A flat round cap closes the rear of a housing that holds a servo motor in a robot's wrist. Please seal that joint.

Datum: the joint's centre. The housing has a milled face, 164 mm across, round a 128 mm opening. The cap is 3 mm aluminium sheet of the same 164 mm. Eight M5 screws hold it, evenly spaced on a 148 circle.

Splashes and dust come from outside, and a little grease may reach the joint from inside. There is no pressure. The hall is at 5 to 40 °C, and the motor warms the housing. The cap comes off for service, and the seal should survive that. 200 a year.

The joint is flat, milled and without pressure, so a flat ring is enough. NBR stands the grease and the warmth. The ring is laser-cut from 1 mm gasket sheet, which needs no tool at 200 a year.

It is 134 mm inside and 162 outside. That keeps it 3 mm clear of the opening and 1 mm inside the cap's edge. Squeezed from 1 to 0.85 mm, the rubber spreads by about 1.2 mm each way, so nothing bulges into the housing, but a lip of about 0.2 mm may show round the cap, which does no harm. The width of 14 mm is centred on the screw circle, and each 5.5 mm hole has 4.25 mm of rubber on either side.

The screws stand 57 mm apart. A thin ring suits the thin cap: squeezed to about 0.85 mm it seals the milled face, and there is little rubber for the cap to bow over between screws. The screws pass through the ring and so centre it.

The model, in FreeCAD:

```python
"""Cap gasket."""

import math
import FreeCAD as App
import Part
from FreeCAD import Vector

CLEARANCE = {3: 3.4, 4: 4.5, 5: 5.5, 6: 6.6, 8: 9, 10: 11, 12: 13.5, 16: 17.5, 24: 26}


def polar(r, angle, about=(0, 0)):
    return about[0] + r * math.cos(math.radians(angle)), about[1] + r * math.sin(math.radians(angle))


def spread(count, first=0):
    return [first + 360 * k / count for k in range(count)]


GASKET_T = 1
CAP_BOLT_R, CAP_ANGLES = 74, spread(8, 22.5)

CAP_T = 3.04
CAP_BOLTS = [Part.makeCylinder(CLEARANCE[5] / 2, CAP_T, Vector(*polar(CAP_BOLT_R, a), 0)) for a in CAP_ANGLES]

outer = Part.makeCylinder(CAP_BOLT_R + 7, GASKET_T)
inner = Part.makeCylinder(CAP_BOLT_R - 7, GASKET_T)

result = outer.cut([inner, *CAP_BOLTS])
Part.show(result)
```
